This lower deck of a small quadcopter frame closes four arms from below and runs forward as the camera bay's floor; it must be light, and 5,000 are needed a year. From the frame's centre, x right and y forward, M2 arm screws pass at (±19, ±17) and (±14.5, ±3.2), M2 screws for 3.6 mm pillars at (±11.5, 24.5) and (±11.5, 56.5), and stack screws with 3.8 mm heads must come out downward at (±10, ±10), while two upright camera plates, 1.5 mm thick with inner faces at x = ±10, enter it with tabs 4.8 mm wide and 1.5 mm long at y = 31.5 and 49.5. Each arm presses down with 21 N at its inner screw, propellers of 38.1 mm radius turn about (±59.1, ±46.2), and the arms' undersides are 6 mm above the ground, of which screw heads take 2 mm.

The plate has 4 mm of height at most and light work to do. I use 2 mm phenolic laminate, drilled and routed: it is half as heavy as aluminium, takes the 1.5 mm tabs fully and leaves 2 mm under the screw heads. The 21 N at an inner screw bears on the ring under its head, 7.5 mm², at 2.8 MPa.

The nose is 28.6 mm wide, which leaves 6.7 mm to the propellers. Behind it the plate widens to carry the outer arm screws. Holes of 4.5 mm let the stack screws and their key through from below.

The tab slots are 1.7 × 5 mm. A round cutter can't leave square corners, so they are relieved at 0.5 mm radius. Three windows save weight; the rear one, about 20 × 17 mm, lies between the inner arm screws.

CAD program (CadQuery, mm):

```python
"""Bottom plate."""

import math

import cadquery as cq

DECK_T = 2
SIDE_T = 1.5
M2_CLEARANCE = 2.2
HEAD_CLEARANCE = 4.5
STANDOFF_X = 11.5
NOSE_STANDOFF = (STANDOFF_X, 56.5)
BAY_STANDOFF = (STANDOFF_X, 24.5)
OUTER_ARM_SCREW = (19, 17)
INNER_ARM_SCREW = (14.5, 3.2)
STACK_PITCH = 20  # 20 x 20 mm M2 board pattern
STACK_SCREW = (STACK_PITCH / 2, STACK_PITCH / 2)
SHOULDER = [(19.5, 23, 3), (23, 18, 5), (22, 11.5, 10), (18.2, 4.2, 16)]
DECK_END = [(0, 13.2, 14), (7, 15.2, 15)]
BODY_HALF_W = 14.3
BOTTOM_NOSE = [(0, 59.6, 50), (BODY_HALF_W, 59.4, 3), (BODY_HALF_W, 28, 8)]
BOTTOM_NOSE_WINDOW = [(0, 53.5, 4), (5.6, 48.8, 2), (0, 30.5, 1.5)]
BOTTOM_BAY_WINDOW = [(0, 29, 2), (8.6, 13.2, 1.2)]
BOTTOM_MIDDLE_WINDOW = [(0, 9, 2), (11, 0, 2), (0, -9, 2)]  # under the gap between the arms' roots
CAMERA_BAY_W = 20
SIDE_Y = (NOSE_STANDOFF[1] + BAY_STANDOFF[1]) / 2
TAB_PITCH, TAB_SLOT_L, TAB_PLAY = 18, 5, 0.2
TAB_SLOT_W = SIDE_T + TAB_PLAY
TAB_SLOT_X = (CAMERA_BAY_W + TAB_SLOT_W) / 2  # the camera's screws draw the plates against the slots' inner walls
TAB_SLOTS = [(x, SIDE_Y + y / 2) for x in (TAB_SLOT_X, -TAB_SLOT_X) for y in (TAB_PITCH, -TAB_PITCH)]
RELIEF_R = 0.5


def across(points):
    """The same points on the other side of the centre line."""
    return [(-x, *rest) for x, *rest in points]


def aft(points):
    """The same points on the other side of the cross axis, in reverse order."""
    return [(x, -y, *rest) for x, y, *rest in reversed(points)]


def pairs(*points):
    return [*points, *across(points)]


def fours(*points):
    return pairs(*points, *aft(points))


def symmetric(half):
    return half + across([corner for corner in reversed(half) if corner[0]])


def rounded(corners):
    """The closed outline, each corner rounded to its radius."""
    arcs = []
    for i, (x, y, radius) in enumerate(corners):
        corner = cq.Vector(x, y)
        back = (cq.Vector(*corners[i - 1][:2]) - corner).normalized()
        ahead = (cq.Vector(*corners[(i + 1) % len(corners)][:2]) - corner).normalized()
        half_angle = back.getAngle(ahead) / 2
        setback = radius / math.tan(half_angle)
        middle = (back + ahead).normalized() * (radius / math.sin(half_angle) - radius)
        arcs.append((corner + back * setback, corner + middle, corner + ahead * setback))

    last = arcs[-1][2]
    outline = cq.Workplane("XY").moveTo(last.x, last.y)
    for start, middle, end in arcs:
        outline = outline.lineTo(start.x, start.y).threePointArc((middle.x, middle.y), (end.x, end.y))
    return outline.close()


def tab_slot():
    """A slot for a side plate's tab, relieved so that square corners go in."""
    x, y, r = TAB_SLOT_W / 2, TAB_SLOT_L / 2, RELIEF_R
    return (
        cq.Workplane("XY")
        .moveTo(-x, y)
        .lineTo(x, y)
        .threePointArc((x + r, y - r), (x, y - 2 * r))
        .lineTo(x, 2 * r - y)
        .threePointArc((x + r, r - y), (x, -y))
        .lineTo(-x, -y)
        .threePointArc((-x - r, r - y), (-x, 2 * r - y))
        .lineTo(-x, y - 2 * r)
        .threePointArc((-x - r, y - r), (-x, y))
        .close()
        .extrude(DECK_T)
    )


plate = rounded(symmetric(BOTTOM_NOSE + SHOULDER + aft(SHOULDER) + aft(DECK_END))).extrude(DECK_T)
for window in (BOTTOM_NOSE_WINDOW, BOTTOM_BAY_WINDOW, BOTTOM_MIDDLE_WINDOW):
    plate = plate.cut(rounded(symmetric(window)).extrude(DECK_T))
for x, y in TAB_SLOTS:
    plate = plate.cut(tab_slot().translate((x, y, 0)))

plate = (
    plate.faces(">Z")
    .workplane(origin=(0, 0, 0))
    .pushPoints(pairs(NOSE_STANDOFF, BAY_STANDOFF) + fours(OUTER_ARM_SCREW, INNER_ARM_SCREW))
    .hole(M2_CLEARANCE)
)
plate = (
    plate.faces(">Z")
    .workplane(origin=(0, 0, 0))
    .pushPoints(fours(STACK_SCREW))  # the stack screws and their key pass here
    .hole(HEAD_CLEARANCE)
)

result = plate
```
